The shaft between a bicycle's two cranks turns on two rings of nine 1/4 in balls, on a 22.4 mm circle, 26 mm either side of its middle; the cups take thrust outward and have 16.6 mm holes for the shaft to leave by. The cranks have 16 mm bores, point opposite ways and are centred 62 mm from the middle, their hubs ending at 72 mm. Each is held by a 9.5 mm cotter that crosses 9 mm from the shaft's axis and bears on it with a flat. A rider may stand with 1,000 N on a pedal, at 170 mm crank radius and 121 mm from the middle. The bearings are greased but not sealed. Make 30,000 a year.

Standing on the left pedal sends 1,000 N x 170 mm = 170 Nm through the shaft to the chain side, and bends it by 1,000 N x 90 mm = 90 Nm just outside the bearing. The crank seat there sees 213 MPa of shear and 226 of bending, about 430 together, and S355 yields at 355. The ball tracks also need a hard skin. So the shaft is 16MnCr5, turned, milled, case hardened, and ground on tracks and crank seats.

It is 146 mm long, 1 mm more than the cranks at each end. The seats are 15.96 mm in diameter, for a close fit in the cranks. At each bearing a 3.2 mm radius runs up from 16 mm to a 23.2 mm collar, so the balls press against the collar's outer side and the two cups hold the shaft endways. Between the collars it is 18 mm thick.

A flat for each cotter lies 5.6 mm from the axis. It is 10 mm long, just over the cotter's width. The two flats are on opposite sides, which sets the cranks at 180 degrees.

The model, in CadQuery:

```python
"""Spindle."""

import cadquery as cq

BRACKET_RING_R = 11.2
BRACKET_RING_TRACK = 3.2
BRACKET_BALLS = 26
CRANK_Y = 62
SPINDLE_D = 16
SPINDLE_FLAT = 5.6

r = SPINDLE_D / 2 - 0.02
collar = BRACKET_BALLS - BRACKET_RING_TRACK
neck = BRACKET_RING_R - BRACKET_RING_TRACK

# Half of the spindle, with the rounded corner in which balls run
body = (
    cq.Workplane("XZ")
    .moveTo(0, 0)
    .lineTo(0, 73)
    .lineTo(r - 0.6, 73)
    .lineTo(r, 72.4)
    .lineTo(r, 31)
    .lineTo(neck, 30)
    .lineTo(neck, BRACKET_BALLS)
    .tangentArcPoint((BRACKET_RING_R, collar), relative=False)
    .lineTo(11.6, collar)
    .lineTo(11.6, 18)
    .lineTo(9, 18)
    .lineTo(9, 0)
    .close()
    .revolve(360, (0, 0), (0, 1))
    .mirror("XY", union=True)
)

# Flats for the cranks, on opposite sides at the two ends
flat = (
    cq.Workplane("XY")
    .box(9 - SPINDLE_FLAT, 18, 10)
    .translate((-(9 + SPINDLE_FLAT) / 2, 0, CRANK_Y))
)

result = body.cut(flat).cut(flat.rotate((0, 0, 0), (0, 1, 0), 180))
```
